This sliding jaw pins the hand-fed tip of 12 × 0.6 mm band under an anvil at height 120 while the loop is pulled to 450 N. Heights are from the camshaft axis, x from the jaw's centre. It rests 2 mm below the anvil and rises 2.2 mm; the anvil has grooves at x −10, −6, −2, 2 and 6. The tip slides in over it from the right. Supply band passes through it at height 112.5, arriving from the right on a 17° climb with its rear edge 6.4 mm behind centre, and a knife bar shears that band against the left face. Beside that face the tip mustn't droop. The channel is 22.02 mm deep, bars at 28 mm pitch. A 15.94 mm plunger pushes from below through a 15 mm spring, 30 mm long from height 68, with up to 600 N; its 4 mm cross pin, at 58, needs 2 mm of travel. A return-spring pin, 4 mm, enters in front at 102. The cam roller reaches 45. Make 1,500 yearly.

Jaw, band guide and shear blade in one piece call for hard edges: O1 tool steel, milled, hardened and ground to 27.98 × 21.96 mm.

Four round gullets leave five teeth opposite the anvil's grooves. Left of them a flat land, 0.55 mm below the tooth tips, keeps the band's end up. The right side slopes down 3 mm as a ramp for the incoming tip. The left face stays square, because it cuts.

The supply band has a slot 3.1 mm high, open at the front so that band can be lifted out. Its lower right edge is cut back 1.8 mm over 6 mm, which matches the 17° climb.

The slot leaves the teeth on a lip held only at the rear. At its root, 3.4 mm thick under the gullets and about 20 mm wide, the stress is 600 × 6.4 / 38.5 = 100 MPa, safe in hardened steel.

A 16 mm bore, 50 mm deep, holds plunger and spring.

The model, in FreeCAD:

```python
"""End gripper. z = 0 is its foot, 48 mm above the camshaft axis; the front is at -Y."""

import FreeCAD as App
import Part
from FreeCAD import Vector

STRAP_W = 12
CAM_Z = 580
ANVIL_Z = 120
CAM_PITCH = 14
BAR_PITCH, BAR_DEPTH, BAR_Z, PLAY, CUT_GAP, BORE, BORE_L = 2 * CAM_PITCH, 22, 48, 0.04, 0.02, 16, 50
PIN_Z = 58
OVERTRAVEL = 2
HOOK_Z = 102
END_DROP = 2
GULLETS = {"holding": (-4, 0, 4), "end": (-8, -4, 0, 4)}
SLOT_H, MOUTH = 3.1, (6, 1.8)  # the strap's way through the end gripper
FEED_Z = CAM_Z + ANVIL_Z - 7.5
TRACK_W = STRAP_W + 0.8

Y = Vector(0, 1, 0)


def prism(points, y, length):
    """Extrude a closed (x, z) outline along +Y, starting at y."""
    corners = [Vector(x, y, z) for x, z in points]
    return Part.Face(Part.makePolygon(corners + corners[:1])).extrude(Y * length)


def slot(a, b, width, length):
    """Round-ended slot between the end centres a and b, extruded along +Y."""
    along = (b - a).normalize() * (width / 2)
    side = along.cross(Y)
    edges = [
        Part.LineSegment(a + side, b + side).toShape(),
        Part.Arc(b + side, b + along, b - side).toShape(),
        Part.LineSegment(b - side, a - side).toShape(),
        Part.Arc(a - side, a - along, a + side).toShape(),
    ]
    return Part.Face(Part.Wire(edges)).extrude(Y * length)


drop = END_DROP
gullets = GULLETS["end"]

w, d, top = BAR_PITCH - CUT_GAP, BAR_DEPTH - PLAY, ANVIL_Z - drop - BAR_Z

body = Part.makeBox(w, d, top, Vector(-w / 2, -d / 2, 0))

for x in gullets:
    body = body.cut(Part.makeCylinder(7 / 2, 2 * d, Vector(x, -d, top + 2.95), Y))

# a flat land keeps the band's end up against the anvil beside the left face
land_x = gullets[0] - 4
land = slot(Vector(land_x - w, -d, top + 2.95), Vector(land_x, -d, top + 2.95), 7, 2 * d)
slope = prism([(6.1, top), (w / 2, top - 3), (w / 2, top)], -d, 2 * d)
pin_z = PIN_Z - BAR_Z + OVERTRAVEL / 2
pin_travel = OVERTRAVEL - 0.1
pin_slot = slot(
    Vector(0, -d, pin_z - pin_travel / 2), Vector(0, -d, pin_z + pin_travel / 2), 4.1, 2 * d
)
body = body.cut(land).cut(slope).cut(pin_slot)

bore = Part.makeCylinder(BORE / 2, BORE_L)
hook_hole = Part.makeCylinder(4 / 2, 10.5, Vector(0, -d / 2, HOOK_Z - BAR_Z), Y)
body = body.cut(bore).cut(hook_hole)

strap_slot = prism(
    [
        (-w / 2, -SLOT_H / 2),
        (w / 2 - MOUTH[0], -SLOT_H / 2),
        (w / 2, -SLOT_H / 2 - MOUTH[1]),
        (w / 2, SLOT_H / 2),
        (-w / 2, SLOT_H / 2),
    ],
    TRACK_W / 2 - d,
    d,
)
strap_slot.translate(Vector(0, 0, FEED_Z - CAM_Z - BAR_Z))

result = body.cut(strap_slot).removeSplitter()
Part.show(result)
```
